- Sits in the outer end of a drone's carbon arm tube and gives the motor mount's two side screws something to hold in.
- Tube: 40 mm outside, 37 mm bore. Datum is its cut end.
- Two opposite 4.1 mm cross holes lie 16 mm in from the end. M4 screws enter there and reach to 12.6 mm from the tube's axis.
- Two 1.4 mm lamp leads and a 2.5 mm coaxial lead pass through the tube and must not chafe.
- If the mount's clamp slips, the two screws share 160 N across their axes.
- The cross holes must line up blind, since the tube hides the insert.
- Vibration, damp air. Quantity: 400 a year.

A 1.5 mm carbon wall holds no thread, so an aluminium ring behind it does. It is turned from 6061 tube, parted off and tapped across in a jig. In damp air bare aluminium corrodes against carbon: the flange sits on cut fibres, and 0.05 mm of glue a side is no sure barrier. So the ring is clear anodised after tapping, 10 µm thick, and its flange is bedded in glue too, pressed home so that only a film stays under it and the holes still line up. The screws rub the anodising in the threads, so they go in with thread-locker, which keeps the damp out.

The body is 36.9 mm across, which leaves 0.1 mm for glue in the 37 mm bore. At the cross holes the bore narrows to 24 mm, so each M4 thread has about 6.4 mm of metal, and the screw fills 5.8 mm of it. At 80 N a screw that is ample.

A land only 8 mm long carries this thickness. Toward the tube's end the wall thins to 1.2 mm, and both sides of the land are belled. The leads set the rest. In a 26 mm land the screws' tips would stand 0.4 mm out into their way; at 24 mm they end 0.6 mm inside the metal. An inner bell only 3 mm long would open to 30 mm, and leads that lie in the 37 mm bore would meet a square step 3.5 mm high. So it runs out at 45° to 34.5 mm, which takes 5.25 mm of length and leaves a step of 1.25 mm. Both rims and the land's edges are rounded to 0.7 mm, and the threads are deburred inside.

A 1 mm flange, 39.8 mm across, stops on the tube's end and sets the holes 16 mm in. A flat on the flange, a quarter turn from the holes, shows their direction while the glue is wet.

The model, in FreeCAD:

```python
"""Threaded ring for the tube's end. The cross holes' axis lies at z = 0, and z runs into the tube, whose cut end is at z = -16."""

import math

import FreeCAD as App
import Part
from FreeCAD import Vector

EDGE_R = 0.7  # wherever the leads can touch
GLUE_PLAY = 0.1
TUBE_D = 40
TUBE_BORE = 37
TUBE_PAST = 28
SIDE_SCREW_X = 12
INSERT_L = 10
INSERT_BORE = 24  # covers the screws' tips, which end 12.6 from the axis
INSERT_FLANGE = 1
INSERT_WALL = 1.2


def outline(points):
    """A face in the XZ plane through (x, z) or (x, z, corner radius)."""
    corners = [Vector(p[0], 0, p[1]) for p in points]
    ends = []
    for i, p in enumerate(points):
        corner = corners[i]
        if len(p) == 2:
            ends.append((corner,))
            continue
        r = p[2]
        a = (corners[i - 1] - corner).normalize()
        b = (corners[(i + 1) % len(corners)] - corner).normalize()
        half = a.getAngle(b) / 2
        start = corner + a * (r / math.tan(half))
        middle = corner + (a + b).normalize() * (r / math.sin(half) - r)
        end = corner + b * (r / math.tan(half))
        ends.append((start, middle, end))
    edges = []
    for i, end in enumerate(ends):
        edges.append(Part.LineSegment(ends[i - 1][-1], end[0]).toShape())
        if len(end) == 3:
            edges.append(Part.Arc(*end).toShape())
    return Part.Face(Part.Wire(edges))


def lathe_section(skin, bore):
    """The half section of a turned piece, from its outside and its bore as (diameter, z) or (diameter, z, corner radius), both with z rising."""
    return outline([(d / 2, z, *r) for d, z, *r in (*skin, *reversed(bore))])


TIP_INSERT_REACH = TUBE_PAST - SIDE_SCREW_X


def insert_profiles(reach):
    """The outside and the bore of a ring about its cross holes. Its flange stops on the tube's end, and its mouths are belled for the leads."""
    body, back, land = TUBE_BORE - GLUE_PLAY, -reach - INSERT_FLANGE, INSERT_L / 2 - 1
    mouth = body - 2 * INSERT_WALL
    bell = (mouth - INSERT_BORE) / 2  # at 45 degrees on both sides of the land
    tip = land + bell
    skin = [(TUBE_D - 0.2, back), (TUBE_D - 0.2, -reach), (body, -reach), (body, tip, EDGE_R)]
    return skin, [(mouth, back, EDGE_R), (mouth, -land - bell), (INSERT_BORE, -land, EDGE_R), (INSERT_BORE, land, EDGE_R), (mouth, tip, EDGE_R)]


reach = TIP_INSERT_REACH

ring = lathe_section(*insert_profiles(reach)).revolve(Vector(0, 0, 0), Vector(0, 0, 1), 360)

# M4, tapped before the ring is anodised
for s in (-1, 1):
    ring = ring.cut(Part.makeCylinder(4 / 2, 8, Vector(s * TUBE_BORE / 2, 0, 0), Vector(-s, 0, 0)))

# a flat to clock it by
flat = Part.makeBox(TUBE_D, TUBE_D - TUBE_BORE / 2, INSERT_FLANGE, Vector(-TUBE_D / 2, TUBE_BORE / 2, -reach - INSERT_FLANGE))
ring = ring.cut(flat)

result = ring
Part.show(result)
```
